Two upright plates in a drone's nose, 120 a year, carry the foreplane's spar between two cross frames; each takes 25 N from the spar at 3 g. With x from the tail face and z from the body's axis, the frames' facing sides are at x = 1085 and 1261 mm, each frame is 3 mm thick, and each has a slot 24.2 mm high and 3.2 mm wide centred at z = 6. The plate also holds the 8 mm spar at (1245, 2), a 6 mm bush for the elevator rod at (1203, 1.5), the end of a 3 mm thick battery bridge, 10 mm wide, with its underside at (1225, -8.5), a 6 mm thick ballast deck lying at z = 32 with a notch centred at x = 1238, 24.2 mm long and 3.1 mm deep from the deck's edge, on the left side only a 40.4 × 20 mm servo whose output is at (1153, 1.5), 10.1 mm behind the case's front end, with its lead at the aft end and four M3 screws 49.5 mm apart in x and 10 mm in z, and on the right side only a taped-on 24 × 18 mm sensor centred at (1165, 22).

Everything here is a position in one plane, so a flat plate cut in one pass holds all the centres together. I use 3 mm plywood, whose crossed plies resist splitting at the many openings. The spar's 25 N bears on 8 × 3 mm, about 1 MPa.

The plate is 52 mm high, from z = -20 to 32, so the ballast deck rests on its top edge. A 24 mm tab at each end passes right through its frame, and a third stands 6 mm up into the deck. Holes and slots for the glued pieces are 0.2 mm larger than what enters them, which leaves room for glue.

The servo opening is 40.8 × 20.4 mm, with four 3.4 mm screw holes and a small notch at its aft end for the lead. I cut it in both plates, although only the left one has a servo: one shape then serves both sides.

The part in build123d (millimetres):

```python
"""Canard box plate. Carries the canard spar, an elevator bush, the battery bridge and the ballast deck; the left one also the servo.

Drawn lying flat: x runs forward from the tail face, y is the height z from the body's axis, and the thickness lies along the program's z.
"""

from typing import NamedTuple
from build123d import *

PLY, THICK_PLY = 3, 6
CANARD_SKIN = 0.7
SLOT_PLAY = 0.2  # tabs, notches and tubes in laser-cut wood
FRAME_XS = 134, 280, 483, 660, 827, 1005, 1082, 1261
TAIL_FRAME, REAR_WING_FRAME, FRONT_WING_FRAME, TRAY_FRAME, HATCH_FRAME, LANDING_FRAME, NOSE_FRAME, CANARD_FRAME = FRAME_XS
TRAY_Z = -55
TRAY_TOP = TRAY_Z + PLY
TAB = 24
CANARD_BOX_H = 52
CANARD_BOX_Z = 6
BALLAST_X = 1238
BALLAST_DECK_Z = CANARD_BOX_Z + CANARD_BOX_H / 2
SMALL_TAB = 10


class Panel(NamedTuple):
    """A wing, canard or fin. In its own frame x runs forward from the trailing edge, y outboard and z across the thickness."""

    trailing: float  # x of the straight trailing edge in the aircraft
    rows: tuple  # span, chord, thickness and camber of four-digit NACA sections
    skin: float
    sweep: float  # of the leading edge
    root: float  # span at which the loft starts, inside the fuselage
    hinge: tuple  # x, z
    notch: tuple  # span of the control surface's cut-out
    shroud: float  # how far the skin ends ahead of the hinge

    @property
    def tip(self):
        return self.rows[-1][0]


CANARD = Panel(1163, ((0, 208, 0.095, 0.01), (335, 112, 0.12, 0.02)), CANARD_SKIN, 16, 12, (40, 1.5), (122, 320), 3.5)
CANARD_SPAR = (82, 2, 8)


class Servo(NamedTuple):
    """The ears' underside lies on z = 0 and the output stands on z, near the +x end of the case."""

    length: float
    width: float
    ears: float
    ear_thickness: float
    hole_pitch: float
    hole_ys: tuple
    screw: float
    up: float
    down: float
    offset: float  # output from the near end
    spline: float
    level: float  # middle of the arm

    @property
    def middle(self):
        return self.offset - self.length / 2

    @property
    def holes(self):
        return [(self.middle + way * self.hole_pitch / 2, y) for way in (1, -1) for y in self.hole_ys]


STANDARD_SERVO = Servo(40.4, 20, 55.5, 2.5, 49.5, (-5, 5), 3, 10, 26.7, 10.1, 6, 16)
SERVO_PLAY = 0.4
SIDE_LEAD_NOTCH, END_LEAD_NOTCH = (6, 4), (3.4, 3.4)  # width and depth: the lead passes the plywood beside the case
LINK = 50
BUSH_D = 6
ELEVATOR_X, ELEVATOR_Z = CANARD.trailing + CANARD.hinge[0], CANARD.hinge[1]
BATTERY = (158, 48, 43)
BRIDGE_X = 1225
BRIDGE_GAP = 0.5
CLEARANCE = {2: 2.4, 3: 3.4, 4: 4.5, 5: 5.5}
FROM_LEFT = Align.MIN, Align.CENTER
FROM_ABOVE = Align.CENTER, Align.MAX


def drill(holes, play=SLOT_PLAY):
    """Takes holes (x, y, diameter) out of the open sketch."""
    for x, y, d in holes:
        with Locations((x, y)):
            Circle((d + play) / 2, mode=Mode.SUBTRACT)


def slots(places, length, width):
    """Takes slots for tabs out of the open sketch."""
    with Locations(*places):
        Rectangle(length + SLOT_PLAY, width + SLOT_PLAY, mode=Mode.SUBTRACT)


def servo_cutout(servo, side_lead=False, end_lead=False):
    """With a notch for a lead that leaves the case at its side or its far end."""
    with BuildSketch() as sketch:
        with Locations((servo.middle, 0)):
            Rectangle(servo.length + SERVO_PLAY, servo.width + SERVO_PLAY)
            if side_lead:
                Rectangle(SIDE_LEAD_NOTCH[0], servo.width / 2 + SIDE_LEAD_NOTCH[1], align=FROM_ABOVE)
            if end_lead:
                Rectangle(servo.length / 2 + END_LEAD_NOTCH[1], END_LEAD_NOTCH[0], align=(Align.MAX, Align.CENTER))
        with Locations(*servo.holes):
            Circle(CLEARANCE[servo.screw] / 2)
    return sketch.sketch


def tabbed_plate(start, end, width, first=PLY):
    """A plate between two frames, with a tab through each."""
    with BuildSketch() as plate:
        with Locations((start + first, 0)):
            Rectangle(end - start - first, width, align=FROM_LEFT)
        with Locations((start, 0)):
            Rectangle(end + PLY - start, TAB, align=FROM_LEFT)
    return plate.sketch


BRIDGE_Z = TRAY_TOP + BATTERY[2] + BRIDGE_GAP

with BuildPart() as plate:
    with BuildSketch():
        with Locations((0, CANARD_BOX_Z)):
            add(tabbed_plate(NOSE_FRAME, CANARD_FRAME, CANARD_BOX_H))
        with Locations((BALLAST_X, BALLAST_DECK_Z)):
            Rectangle(TAB, 2 * THICK_PLY)
        drill([(CANARD.trailing + CANARD_SPAR[0], *CANARD_SPAR[1:]), (ELEVATOR_X, ELEVATOR_Z, BUSH_D)])
        slots([(BRIDGE_X, BRIDGE_Z + PLY / 2)], SMALL_TAB, PLY)
        with Locations((ELEVATOR_X - LINK, ELEVATOR_Z)):
            add(servo_cutout(STANDARD_SERVO, end_lead=True), mode=Mode.SUBTRACT)
    extrude(amount=PLY)

result = plate.part
```
